Please design the float that fills the tapering stern of our inspection ROV. It also has to lift out by hand once the upper hull shell is off, because the thruster plugs lie in front of it.

Along the hull's axis, from the front face of the front rib: that rib is 2.6 mm thick with an 80 mm hole; the rear rib runs from 56 to 58.6 mm with a 60 mm hole. Both ribs split at the shells' seam. The plugs end at -7.7 mm and the tail's tongue begins at 62.8 mm. The shell's least inside radius is 52 mm at -17 mm, 45 mm at 24 mm and 37 mm at 65 mm. A cable passes 47.6 mm under the axis near the front rib.

Aim for 270 g of net lift at 100 m. Yearly number: 50.

The ribs can hold this float without any fastener. A spigot at each end, 79.8 and 59.8 mm in diameter, lies in the rib's lower half, and the upper shell closes over it. Lift that shell and the float comes straight out.

Between the ribs it is a cone from 95 to 75.6 mm in diameter, 53 mm long, with 0.2 mm to each rib. At its large end it just clears the cable. The spigots run on through the ribs, 9.5 and 6 mm long, and stop 1 mm short of plugs and tongue, so no room for lift is wasted.

The volume is 369 ml; less 59 g of foam, about 310 g of lift. The material is rigid closed-cell foam of 160 kg/m3, which crushes near 20 bar, against 10 bar at depth. All of it turns in one chucking.

The part in CadQuery (millimetres):

```python
"""Stern float. A spigot at each end lies in a rib of the shells.

z = 0 at the cone's small end, 55.8 mm behind the front rib's front face; z runs toward the nose.
STERN_FLOAT gives place and radius of the cone's ends, counted aft from a point 48.2 mm ahead of that face.
"""

import cadquery as cq

GAP = 0.2                                       # round printed pieces
STERN_FLOAT = [(51, 47.5), (104, 37.8)]
STERN_SPIGOTS_L = (9.5, 6)                      # its spigots fill the room up to the plugs and to the tail's tongue
STERN_RIB_BORES = (80, 60)

STERN_L, STERN_SPIGOTS = STERN_FLOAT[1][0] - STERN_FLOAT[0][0], [(bore - GAP) / 2 for bore in STERN_RIB_BORES]
STERN_OUTSIDE = [(STERN_SPIGOTS[0], STERN_L + STERN_SPIGOTS_L[0]), (STERN_SPIGOTS[0], STERN_L), (STERN_FLOAT[0][1], STERN_L), (STERN_FLOAT[1][1], 0),
                 (STERN_SPIGOTS[1], 0), (STERN_SPIGOTS[1], -STERN_SPIGOTS_L[1])]

plug = (
    cq.Workplane("XZ")
    .polyline(STERN_OUTSIDE + [(0, STERN_OUTSIDE[-1][1]), (0, STERN_OUTSIDE[0][1])])
    .close()
    .revolve(360, (0, 0), (0, 1))
)

result = plug
```
